- The running face on one sloping side of a titanium slider. Piezo-driven pads grip it and move the slider in sub-micrometre steps.
- Two alumina pads, each 3 × 3 mm, bear on it. Their centres are 8 mm apart, symmetrical about the middle at mid travel.
- The slider moves ±4 mm past them.
- The sloping side is 3 mm wide and 25 mm long. It may be cut back by up to 0.5 mm to bed the piece.
- Load: 8 N per pad, up to 20 N on one pad with an off-centre sample.
- Dry friction coefficient about 0.2; little wear over 200 m.
- Vacuum, 1.4 K to 127 °C, non-magnetic.
- Two per slider, 600 a year.

At the ends of travel the pads' outer edges reach 4 + 1.5 + 4 = 9.5 mm from the middle. The face must therefore be at least 19 mm long, and 20 mm leaves 0.5 mm at each end. A width of 2.8 mm supports nearly the whole pad and stays within the 3 mm slope.

Zirconia is hard and non-magnetic, and it shrinks much as titanium does. That matters for a 20 mm strip bonded to a slider that goes down to 1.4 K.

The strip is only 0.3 mm thick, because it is bedded over its whole back and works in compression: 20 N over 3 × 2.8 mm is 2.4 MPa on average. A plain slab can be sawn from a fired block, and both faces are then lapped, one for the bond and one for the pads.

CAD program (CadQuery, mm):

```python
"""Friction strip."""

import cadquery as cq

STRIP_L, STRIP_W, STRIP_T = 20, 2.8, 0.3  # zirconia, which shrinks as titanium does
length = STRIP_L
width = STRIP_W
thickness = STRIP_T

plain = cq.Workplane("XY").box(length, width, thickness, centered=(True, True, False))

result = plain
```
